Each driven joint of a walking exoskeleton has a ball screw with its motor in line above. This part holds the motor and closes the screw's bearing seat. Heights are from its mounting face.
- Below: a bearing pair, 26 mm outside, in a seat of that bore. Its outer ring ends at −5 and must be held down against 3.2 kN.
- Four M3 screws into the frame, at ±19, ±6 mm from the axis. Between frame and mounting face lies a 3.04 mm shim, lapped at assembly until this part clamps the bearing's outer ring.
- A lock nut, 16 mm across flats, turns between −5 and 0.
- Stator: 48 mm outside, from 9 to 45; 1.2 N m peak.
- End shield: 50.8 mm outside, from 53 to 60, held by two M3 flat screws from the side at 165° and 195°, 56.5 up.
- Above it a cap with an M52 × 1 male thread, ending at 66.2.
- Lead bushes: a 7 mm hole at 168° and a 4.2 mm hole at 192°, 48.5 up.
- Indoor use; 80 a year.

Bearing seat, stator, shield and cap all share one axis, so this is a turned part. I take 6061 bar, which also carries the motor's heat outward; 80 a year doesn't pay for a casting die.

A spigot of 25.96 mm reaches down to −5 and presses on the bearing's outer ring. Its 21 mm bore clears the lock nut's corners, which are 18.5 mm across. The 5 mm floor takes the four screws. If the thrust pulls upward, each carries 3.2 / 4 = 0.8 kN, or 159 MPa on an M3's 5.03 mm².

The stator drops into a 48.04 mm bore and stops on a shoulder at 9. With a 55 mm outside, the wall there is 3.5 mm, enough to tap for two M3 set screws that hold the stator. Above, the bore steps out to 50.8 mm for the shield and then to the cap's thread, so everything goes in from the top. The wall is thinnest at the thread, 1.5 mm.

The part in FreeCAD (millimetres):

```python
"""Motor housing."""

import FreeCAD as App
import Part
from FreeCAD import Vector
import math

LEAD_IN = 0.4
CLEARANCE = {3: 3.4, 4: 4.5, 5: 5.5, 6: 6.6}
UP = Vector(0, 0, 1)
FORE = Vector(1, 0, 0)
THRUST_TOP = -5
MOTOR_SCREWS = [(x, y) for x in (-19, 19) for y in (-6, 6)]
CAN_D, CAN_TOP, CAN_FLOOR, CAN_THREAD = 55, 68, 5, 52
STATOR = (33, 48, 36)
STATOR_Z = 9
SHIELD_D, SHIELD_Z, SHIELD_TOP, SHIELD_SCREWS = 50.8, 53, 60, (165, 195)  # the screws' angles round the can
STATOR_SCREWS = (21, 33)
WIRE_HOLE_Z = 48.5
LEAD_BUSHES = {168: (5.4, 7, 3.3), 192: (3.1, 4.2, 3.3)}


def polar(r, angle):
    return r * math.cos(math.radians(angle)), r * math.sin(math.radians(angle))


def turn(profile):
    """Revolves corners (radius, z) about z."""
    points = [Vector(r, 0, z) for r, z in profile]
    face = Part.Face(Part.makePolygon(points + points[:1]))
    return face.revolve(Vector(0, 0, 0), UP, 360)


def drilled(at, along, d, depth):
    return Part.makeCylinder(d / 2, depth, at, along)


def countersunk(at, along, m, depth):
    rim = 2.24 * m + 0.1
    sink = (rim - CLEARANCE[m]) / 2
    head = Part.makeCone(rim / 2, CLEARANCE[m] / 2, sink, at, along)
    return head.fuse(drilled(at + along * sink, along, CLEARANCE[m], depth - sink))


def round_can(r, angle, z):
    """A point at this radius, and the way from there to the axis."""
    return Vector(*polar(r, angle), z), Vector(*polar(-1, angle), 0)


SHIELD_SCREW_Z = (SHIELD_Z + SHIELD_TOP) / 2
CAN_PROFILE = [
    (10.5, THRUST_TOP),
    (12.58, THRUST_TOP),
    (12.98, THRUST_TOP + LEAD_IN),
    (12.98, 0),
    (CAN_D / 2 - 2.5, 0),
    (CAN_D / 2, 2.5),
    (CAN_D / 2, CAN_TOP),
    (CAN_THREAD / 2, CAN_TOP),
    (CAN_THREAD / 2, SHIELD_TOP + 2),
    (CAN_THREAD / 2 - 0.55, SHIELD_TOP + 2),
    (CAN_THREAD / 2 - 0.55, SHIELD_TOP + 0.5),
    (SHIELD_D / 2, SHIELD_TOP),
    (SHIELD_D / 2, SHIELD_Z),
    (STATOR[1] / 2 + 0.3, SHIELD_Z),
    (STATOR[1] / 2 + 0.02, SHIELD_Z - LEAD_IN),
    (STATOR[1] / 2 + 0.02, STATOR_Z),
    (23.2, STATOR_Z),
    (23.2, CAN_FLOOR),
    (10.5, CAN_FLOOR),
]
CAN_HOLES = [
    *[drilled(Vector(x, y, 0), UP, CLEARANCE[3], CAN_FLOOR) for x, y in MOTOR_SCREWS],
    *[drilled(*round_can(CAN_D / 2, angle, WIRE_HOLE_Z), bush[1], 4) for angle, bush in LEAD_BUSHES.items()],
    *[drilled(Vector(-CAN_D / 2, 0, z), FORE, 3, 3.6) for z in STATOR_SCREWS],  # M3 threads, at their full diameter
    *[countersunk(*round_can(CAN_D / 2, angle, SHIELD_SCREW_Z), 3, 2.5) for angle in SHIELD_SCREWS],
]

result = turn(CAN_PROFILE).cut(CAN_HOLES)
Part.show(result)
```
